Two wired handsets hang on each cart; this is the rear half of their housing, so 80 a year. They are held in gloved hands, wiped with disinfectant and sometimes dropped.

Origin at the cord end, y along the handset, z forward from the joint between the halves. The front half's rim is 150 mm long and 50 mm wide with 12 mm corners; from y 88 it narrows to a tip of 8 mm radius at y 0. The holder on the cart takes 24 mm of thickness, split equally.

A 1.6 mm circuit board lies with its back at z 1. Four posts of the front half press on its front, at x ±17, y 141 and x ±14, y 92, with 1.7 mm pilot holes for 2.2 × 9.5 tapping screws. A Ø5 cord leaves along y at the tip, centred on the joint, and a tug on it must not reach the board.

At 80 a year with rounded flanks, posts and a cord grip inside, printing in PA12 powder fits: no tool, and tough enough to be dropped. It is smoothed and painted, and its screw wells are plugged, so that it wipes clean.

The shell follows the front's rim and is 12 mm deep with a 2 mm wall. Its rear edges are rounded to 6 mm for the hand.

Six Ø7 posts rise to z 1, 1 mm past the joint, and four of them clamp the board against the front's posts. The screws come from behind, down 4.8 mm wells that leave a 1.6 mm floor under each head. So a 9.5 mm screw still has about 6 mm in the front half, after the floor and the board. Left open, wells 11.4 mm deep could not be wiped out, and disinfectant that stands in them could creep past the screws to the board. So each is shut by a silicone plug, 5 mm thick and 8 mm long, pressed in flush with the back.

At the tip each half holds half of the cord's hole. It starts at 5.2 mm, and at a 3 mm rib it narrows to 4.4 mm, so halves that are held shut there squeeze the cord by 0.6 mm, and the rib takes the tug. The two posts at x ±8, y 26 hold them shut. Without these, the nearest screws would be 74 mm from the rib. Over that length each half (about 1,350 mm⁴, PA12 at 1,700 MPa) bends 0.3 mm under 5 N, so a cord that takes 20 N to squeeze by 0.6 mm would push the joint open by about 0.5 mm, until only some 4 N grips it, and could slip. With the two posts the screws are under 9 mm away, and the full 20 N opens the joint by only about 0.03 mm. The front half has no posts there yet, and without them these two screws have nothing to bite. So before either half is made, the front half's designer is asked for two Ø6 posts that come down to z 1 there, with 1.7 mm pilot holes 8.8 mm deep, as no board lies between. How hard a pull the rib then holds is to be tested.

CAD program (OpenSCAD, mm):

```openscad
// Handset back.

$fn = 96;
eps = 0.001;

HANDSET_L = 150;
HANDSET_W = 50;
HANDSET_T = 24;
HANDSET_WAIST = 88;
HANDSET_TIP = 8;
HANDSET_CORNER = 12;
HANDSET_ROUND = 6;
HANDSET_WALL = 2;
CORD_D = 5;
HANDSET_SCREWS = [[-17, 141], [17, 141], [-14, 92], [14, 92], [-8, 26], [8, 26]];  // the last two hold the halves shut at the cord's rib
KEY_BOARD_Z = 1;

function arc(centre, r, from, to, steps, first = 0) =
    [for (i = [first:steps]) let (a = from + (to - from) * i / steps) centre + r * [cos(a), sin(a)]];

module disc(d, z0, z1) {
    translate([0, 0, z0]) cylinder(d = d, h = z1 - z0);
}

module handset_outline(inset = 0) {
    half = HANDSET_W / 2 - inset;
    tip = HANDSET_TIP - inset;
    corner = HANDSET_CORNER - inset;
    run = HANDSET_WAIST - HANDSET_TIP;
    narrow = HANDSET_W / 2 - HANDSET_TIP;
    sweep = (run * run + narrow * narrow) / (2 * narrow);  // from the flank's centre to the tip's
    lean = asin(run / sweep);
    flank = sweep + tip;
    end = HANDSET_L - inset;
    side = concat(
        arc([0, HANDSET_TIP], tip, -90, -lean, 18),
        arc([half - flank, HANDSET_WAIST], flank, -lean, 0, 40, first = 1),
        arc([half - corner, end - corner], corner, 0, 90, 24),
        [[0, end]]
    );
    hull() {
        polygon(side);
        mirror([1, 0]) polygon(side);
    }
}

// The outline from its rounded bottom edge up to height top
module rounded(inset, top) {
    r = HANDSET_ROUND - inset;
    hull() {
        for (a = [0:360 / $fn:90])
            translate([0, 0, inset - HANDSET_T / 2 + r * (1 - sin(a))])
                linear_extrude(eps) handset_outline(inset + r * (1 - cos(a)));
        translate([0, 0, top - eps]) linear_extrude(eps) handset_outline(inset);
    }
}

// The back half, hollow, with the cord's hole at the tip
module handset_half() {
    difference() {
        rounded(0, 0);
        difference() {
            rounded(HANDSET_WALL, 0.1);
            translate([-HANDSET_W, 16, -HANDSET_T]) cube([2 * HANDSET_W, 3, 2 * HANDSET_T]);  // rib that grips the cord
        }
        rotate([-90, 0, 0]) {
            disc(CORD_D + 0.2, -1, 15);
            disc(CORD_D - 0.6, 15, 20);
        }
    }
}

difference() {
    union() {
        handset_half();
        for (p = HANDSET_SCREWS) translate(p) disc(7, 1.5 - HANDSET_T / 2, KEY_BOARD_Z);
    }
    for (p = HANDSET_SCREWS) translate(p) {
        disc(2.5, -HANDSET_T / 2 - 1, HANDSET_T / 2);
        disc(4.8, -HANDSET_T / 2 - 4, KEY_BOARD_Z - 1.6);  // a silicone plug, 5 x 8, shuts each well
    }
}
```
